A 40 mm chromed rod leaves a hydraulic cylinder here, and your part guides and seals it. The datum is the cylinder head's outer face. The head's bore is 84 mm, and oil passages open into it from 26.7 mm below the face. Six M10 threads lie on a 106 mm circle.

Use these bought parts: two guide tapes 9.5 wide and 1.5 thick, a U-cup 40 x 50 x 8, a wiper 40 x 48 x 5, an O-ring 75 x 5, and a bellows whose collar clips onto a neck 56 mm across and 10 long. Oil stands at up to 250 bar, and the rod strokes all day in dust. 300 a year.

Pressure between the 84 mm bore and the rod pushes outward with 25 x π/4 x (84² - 40²) = 107 kN, or 18 kN a screw. An M10 of class 12.9 clamps with about 50 at full torque, and with over 30 where the wrench falls short, so the flange stays shut. It is 126 mm across and 18 thick.

The part is turned from ductile iron bar, bore and spigot in one chucking so that the rod runs true to the cylinder. The holes are drilled in a jig.

The nose is 24 mm long and stops short of the oil passages. It carries the O-ring outside and the guide tapes inside. From the oil outward the rod meets two tapes, the U-cup and the wiper. The bore is 40.5 mm, so the rod runs on the tapes and stays 0.25 mm from the iron. The neck for the bellows ends the part, at 52 mm overall.

The last 3 mm of the bore, outside the wiper, opens to 44 mm. At 40.5 mm the wiper's lip would have no room there, and the dust that it scrapes off would pack into the 0.25 mm gap and score the rod. At 44 a shoulder 2 mm high still holds the wiper. If the wiper's maker gives another mouth, turn it to that.

The model, in OpenSCAD:

```openscad
// Rod gland.
// It bears on the head at z = 0, holds the rod's two guide rings, its seal and its wiper, and carries the bellows' collar.

$fn = 192;
eps = 0.01;

CLEARANCE = 11;  // M10 screws
ROD = 40;
HEAD_BORE = 84;
GUIDE_GAP = 0.25;
GLAND = [24, 126, 18, 106];  // nose, flange, its thickness, screw circle

// Grooves: floor diameter, width
GLAND_GROOVE = [HEAD_BORE - 8.2, 6.2];
ROD_GROOVE = [ROD + 10, 9];
WIPER_GROOVE = [ROD + 8, 5];
WIPER_MOUTH = ROD + 4;  // the bore outside the wiper: room for its lip, and a way out for the dust
ROD_GUIDE = [ROD + 3, 9.7];
SCREWS = 6;

GLAND_SEAL_AT = -15;
ROD_GUIDES_AT = [-21, -8];
ROD_SEAL_AT = 5;
WIPER_AT = 20;
BELLOWS_NECK = [56, 10];  // diameter, length

nose = GLAND[0];
outer = GLAND[1];
thick = GLAND[2];
fit = (HEAD_BORE - 0.06) / 2;
bore = ROD / 2 + GUIDE_GAP;
end = thick + BELLOWS_NECK[1];

// The half section of a groove from z upward, in the bore.
module bore_groove(z, size) {
    translate([bore - 1, z])
        square([size[0] / 2 - bore + 1, size[1]]);
}

// The half section of a groove from z upward, in the nose.
module nose_groove(z, size) {
    translate([size[0] / 2, z])
        square([fit - size[0] / 2 + 1, size[1]]);
}

module rod_gland_profile() {
    neck = BELLOWS_NECK[0] / 2;
    difference() {
        polygon([
            [bore + 1, -nose], [fit - 1, -nose], [fit, 1 - nose],
            [fit, 0], [outer / 2, 0],
            [outer / 2, thick - 1], [outer / 2 - 1, thick],
            [neck, thick], [neck, end - 0.5], [neck - 0.5, end],
            [bore, end], [bore, 1 - nose]
        ]);
        nose_groove(GLAND_SEAL_AT, GLAND_GROOVE);
        for (z = ROD_GUIDES_AT)
            bore_groove(z, ROD_GUIDE);
        bore_groove(ROD_SEAL_AT, ROD_GROOVE);
        bore_groove(WIPER_AT, WIPER_GROOVE);
        bore_groove(WIPER_AT + eps, [WIPER_MOUTH, end - WIPER_AT]);
    }
}

module gland_holes() {
    for (k = [0 : SCREWS - 1])
        rotate([0, 0, 360 * k / SCREWS])
            translate([GLAND[3] / 2, 0, -0.5])
                cylinder(d = CLEARANCE, h = thick + 1.5);
}

module rod_gland() {
    difference() {
        rotate_extrude()
            rod_gland_profile();
        gland_holes();
    }
}

rod_gland();
```
